This ring joins a lamp's sheet-steel wind shield to its frame, lets air in, and is locked by a rod from below. Zero is the flat frame face it stands on, 82 mm across.

From that face rises a neck with an M58x1.5 male thread between 2.5 and 12 mm. The shield is a tube 73.4 mm outside with a 0.8 mm wall. Its edge is at 11.3 mm, with six 2.7 mm holes 4.2 mm above the edge.

Air arrives from the sides and through holes in the frame face at 36.5 mm radius. At least 250 mm² must pass up between neck and shield.

The rod stands at 36.5 mm radius, 4 mm thick with a 60° point. Its tip is at 2.1 mm while the shield is screwed on, and is then lifted to 7.4 mm. From then on the shield must not unscrew. The lamp hangs from the shield with up to 100 N. Output: 3,000 yearly.

Thread, air path and lock all meet in one web, so the part is a brass casting, CC754S, turned all over and then milled and drilled.

The web runs from 5 to 11 mm: above the lowered rod, below the shield's edge, and long enough for four turns of thread. Six V grooves, 3.4 mm deep, are cut in its underside. The raised rod enters one by 2.4 mm and has 0.65 mm to spare, so it never lifts the ring. Only sharp ridges part the grooves, and they are cut in time with the thread so that the rod meets the middle of one.

Air enters by six slots, 27 by 4.3 mm, in the skirt; the feet left between them are the seat. It rises through 24 holes of 4 mm, 302 mm² in all, set between thread and grooves.

Above the web a band stands round the shield with 0.15 mm of play and takes six rivets.

The model, in FreeCAD:

```python
"""Bonnet ring."""

import FreeCAD as App
import Part
from FreeCAD import Vector
from math import degrees, radians, tan

BAND_PLAY = 0.15
BONNET_THREAD = 58
MOUTH = 0.2
V_ANGLE = 60
RIDGE_LAND = 0.2
V_SLOPE = tan(radians(V_ANGLE / 2))
BONNET_GROOVES = 6
BONNET_GROOVE_DEPTH = 3.4
UPPER_Z = 115
UPPER_T = 3
PILLAR_X = 36.5
SKIRT_R, SKIRT_H, BAND_R, BAND_H = 40.5, 8, 38, 20.5
SKIRT_BORE, WEB_Z, WEB_TOP, WEB_HOLES, WEB_AIR_D, WEB_AIR_X = 78, 5, 11, 24, 4, 32.2
SLOTS, SLOT_W, SLOT_H, SLOT_AT = 6, 27, 4.3, -17
RIVET_HOLE_D = 2.7
RIVET_Z = 133.5
BAND_GRIP = 2.2
BONNET_R = 36.7
BAND_Z = UPPER_Z + UPPER_T
BONNET_RIDGE = 180 / BONNET_GROOVES  # the seated bonnet has the lock rod in the middle of a groove


def turned(corners, arc=360):
    """Half section through corners (r, z), revolved about the Z axis from +X."""
    points = [Vector(r, 0, z) for r, z in corners]
    face = Part.Face(Part.makePolygon(points + points[:1]))
    return face.revolve(Vector(0, 0, 0), Vector(0, 0, 1), arc)


def about_z(body, angle):
    return body.rotated(Vector(0, 0, 0), Vector(0, 0, 1), angle)


def fillet_rim(body, r, z, radius):
    """Fillet the circular edge of radius r at height z."""
    edges = [
        e for e in body.Edges
        if isinstance(e.Curve, Part.Circle)
        and abs(e.Curve.Radius - r) < 1e-4
        and abs(e.Curve.Center.z - z) < 1e-4
    ]
    return body.makeFillet(radius, edges)


def ridge_angle(r, depth):
    """From a ridge to where the next groove is at full depth."""
    return degrees((depth * V_SLOPE + RIDGE_LAND / 2) / r)


def lock_groove(count, r, depth):
    """One of count V grooves in a face that looks down; it follows the ridge at +X."""
    half, start = depth * V_SLOPE, ridge_angle(r, depth)
    arc = 360 / count - 2 * start
    end = turned([(0, 0), (half, 0), (0, depth)], 180)
    groove = (
        turned([(r - half, 0), (r + half, 0), (r, depth)], arc)
        .fuse(about_z(end, 180).translated(Vector(r, 0, 0)))
        .fuse(about_z(end.translated(Vector(r, 0, 0)), arc))
    )
    return about_z(groove, start)


def bonnet_ring_body():
    skirt, hub, seat = SKIRT_BORE / 2, BONNET_THREAD / 2, BONNET_R + BAND_PLAY
    body = turned([(skirt, 0), (SKIRT_R, 0), (SKIRT_R, SKIRT_H), (BAND_R, SKIRT_H + 2.5), (BAND_R, BAND_H),
                   (seat, BAND_H), (seat, WEB_TOP), (hub, WEB_TOP), (hub, WEB_Z + MOUTH), (hub + MOUTH, WEB_Z), (skirt, WEB_Z)])
    body = fillet_rim(body, SKIRT_R, SKIRT_H, 1)
    body = fillet_rim(body, BAND_R, SKIRT_H + 2.5, 3)
    return fillet_rim(body, BAND_R, BAND_H, 0.4)


slot = Part.makeBox(12, SLOT_W, SLOT_H, Vector(SKIRT_R - 6, -SLOT_W / 2, 0))
slots = [about_z(slot, SLOT_AT + 360 / SLOTS * i) for i in range(SLOTS)]
air_hole = Part.makeCylinder(WEB_AIR_D / 2, BAND_H, Vector(WEB_AIR_X, 0, 0))
air_holes = [about_z(air_hole, 360 / WEB_HOLES * i) for i in range(WEB_HOLES)]
ring = bonnet_ring_body().cut(slots).cut(air_holes)

# for the lock rod
groove = lock_groove(BONNET_GROOVES, PILLAR_X, BONNET_GROOVE_DEPTH).translated(Vector(0, 0, WEB_Z))
for i in range(BONNET_GROOVES):
    ring = ring.cut(about_z(groove, BONNET_RIDGE + 360 / BONNET_GROOVES * i))

rivet_hole = Part.makeCylinder(
    RIVET_HOLE_D / 2, BAND_GRIP + 1, Vector(BAND_R - BAND_GRIP, 0, RIVET_Z - BAND_Z), Vector(1, 0, 0)
)
for i in range(SLOTS):
    ring = ring.cut(about_z(rivet_hole, SLOT_AT + 360 / SLOTS * i))

result = ring
Part.show(result)
```
